An isolation valve shuts a plasma cleaner's chamber off from its pump. This is the valve's housing.

Datum: where the inlet's axis crosses the upright valve axis; y rearward, z up.
- Inlet and outlet: KF25 weld stubs of 6061 aluminium, bore 24 mm, spigot 25.9 x 1 mm. The inlet meets the body at y -25, z 0, the outlet at y 25, z -40.
- Poppet: 31 mm across, 6 mm thick. It shuts downward at z -14 on a seal ring of 23.5 mm mean diameter and lifts 8 mm.
- Round bores: at least 20 mm.
- Bellows collar: 45.85 mm across, 4 mm thick, sealed below at z 18 by an O-ring 39 x 2 mm.
- Bonnet: 50 mm square, at z 22; four M4 screws at x, y ±19.5, reaching 8 mm in.
- Support: two M4 screws in the front face at x ±17, z -52, reaching 7 mm in.
- Leak-tight at 0.05 mbar, with oxygen.
- 150 a year.

The stubs are 6061, so the body is too, and they can be welded on. Square bar of 50 mm gives them flat faces and matches the bonnet; the body is 84 mm high.

All sealing faces are cut from above. A 36 mm bore ends in a flat floor at z -14, which is the seat, and a 20 mm hole continues down to the outlet. Bore, seat and collar recess are machined after welding, so weld distortion doesn't reach them. The ports are 22 mm holes that run into these bores.

Beside the poppet the air has (36 - 31)/2 = 2.5 mm all round. This is tight, and the pumping speed is to be tested. The bore can't grow much, as only 1.4 mm parts it from the collar's O-ring groove. That groove is 1.5 mm deep and squeezes the ring (2 - 1.5)/2 = 25%.

The 46 mm recess leaves 2 mm of wall at the middle of each side. The bonnet's threads therefore stand in the corners, where there is metal.

The part in OpenSCAD (millimetres):

```openscad
// Valve body.

$fn = 96;
eps = 0.01;

PITCH = 0.7;     // M4
CORE_RUN = 2.5;  // pitches of core hole beyond a blind thread
KF_BORE = 24;    // ISO 2861, KF 25
PUMP_HOLE = 22;
SPIGOT = 1;
STUB_SEAT = KF_BORE + 2 * SPIGOT;
CRADLE_X = 17;
VALVE = 50;
VALVE_LOW = -62;
VALVE_HIGH = 22;
VALVE_BORE = 36;
SEAT_Z = -14;
SEAT_BORE = 20;
OUTLET_Z = -40;
THROAT_Z = OUTLET_Z - 12;
PORT_DEPTH = VALVE / 2 - 2;
BONNET_TAP = 11;
VALVE_TAP = 10;
BONNET_GROOVE = [38.8, 44.2, 1.5];  // diameters and depth
COLLAR_D = 46;
COLLAR_T = 4;
BONNET_SCREW = 19.5;
VALVE_SCREW_Z = -52;

// Cutters go down from the origin.
module drill(d, depth) {
    translate([0, 0, -depth])
        cylinder(d = d, h = depth + eps);
}

// Blind metric thread with its deeper core hole.
module tap(d, depth) {
    drill(d - PITCH, depth + CORE_RUN * PITCH);
    drill(d, depth);
}

module face_groove(inner, outer, depth) {
    translate([0, 0, -depth])
        linear_extrude(depth + eps)
            difference() {
                circle(d = outer);
                circle(d = inner);
            }
}

module port() {
    drill(PUMP_HOLE, PORT_DEPTH);
    drill(STUB_SEAT, SPIGOT);
}

difference() {
    translate([-VALVE / 2, -VALVE / 2, VALVE_LOW])
        cube([VALVE, VALVE, VALVE_HIGH - VALVE_LOW]);

    translate([0, 0, VALVE_HIGH])
        drill(VALVE_BORE, VALVE_HIGH - SEAT_Z);  // its floor is the seat
    translate([0, 0, SEAT_Z])
        drill(SEAT_BORE, SEAT_Z - THROAT_Z);
    translate([0, 0, VALVE_HIGH])
        drill(COLLAR_D, COLLAR_T);
    translate([0, 0, VALVE_HIGH - COLLAR_T])
        face_groove(BONNET_GROOVE[0], BONNET_GROOVE[1], BONNET_GROOVE[2]);

    // Inlet at the front, outlet at the back
    translate([0, -VALVE / 2, 0])
        rotate([90, 0, 0])
            port();
    translate([0, VALVE / 2, OUTLET_Z])
        rotate([-90, 0, 0])
            port();

    // Bonnet screws
    for (x = [-1, 1], y = [-1, 1])
        translate([x * BONNET_SCREW, y * BONNET_SCREW, VALVE_HIGH])
            tap(4, BONNET_TAP);

    // Cradle screws
    for (s = [-1, 1])
        translate([s * CRADLE_X, -VALVE / 2, VALVE_SCREW_Z])
            rotate([90, 0, 0])
                tap(4, VALVE_TAP);
}
```
